- Part of an indoor robot's frame: it holds two horizontal plates, each 6 mm thick, exactly 282 mm apart.
- Each plate is held by one M8 screw on the part's axis, which reaches 14 mm beyond the plate.
- Some of these parts also carry a steel guard on one side face, by an M6 screw 38 mm above the foot. The guard's height is set at assembly.
- Some pass through 33 mm square openings in a sheet above.
- Load: about 270 N along the axis from weight and a push at the robot's head, and 75 N sideways from the guard.
- Quantity: 80 a year.

The part needs square ends, a thread at each end and a side fixing that can move up and down. A stock 30 × 30 mm section in 6063-T6 with 8 mm slots gives the last of these without any machining. A nut in the slot takes the guard's screw at whatever height is needed. Round bar would need a flat and a tapped hole, and would fix the guard's position.

The section passes the 33 mm openings with 1.5 mm on each side.

It is sawn to 282 mm. That length sets the plates' spacing, so all the posts of one level are cut at the same stop. The section's central bore is already the core size for M8, so both ends are simply tapped 20 mm deep. The screws use 14 mm of that, ample for 270 N. The bare aluminium needs no coating indoors.

The model, in CadQuery:

```python
"""Long post."""

import cadquery as cq

POST_W = 30
POST_THREAD = 20
SLOT_LIP = 2.2
LONG_POST = 282
PITCH = {8: 1.25}


def post_section():
    """30 x 30 slotted aluminium section, slot 8."""
    h, lip = POST_W / 2, POST_W / 2 - SLOT_LIP
    slot = [(h, -4), (lip, -4), (lip, -8), (h - 4.6, -8), (h - 8.8, -3.8), (h - 8.8, 3.8), (h - 4.6, 8), (lip, 8), (lip, 4), (h, 4), (h, h - 1), (h - 1, h)]
    return [((p := complex(x, y) * 1j ** k).real, p.imag) for k in range(4) for x, y in slot]


length = LONG_POST

result = (
    cq.Workplane("XY")
    .polyline(post_section())
    .close()
    .extrude(length)
    .faces(">Z")
    .workplane(origin=(0, 0, length))
    .hole(8 - PITCH[8])
    .faces(">Z")
    .workplane(origin=(0, 0, length))
    .hole(8, POST_THREAD)
    .faces("<Z")
    .workplane(origin=(0, 0, 0))
    .hole(8, POST_THREAD)
)
```
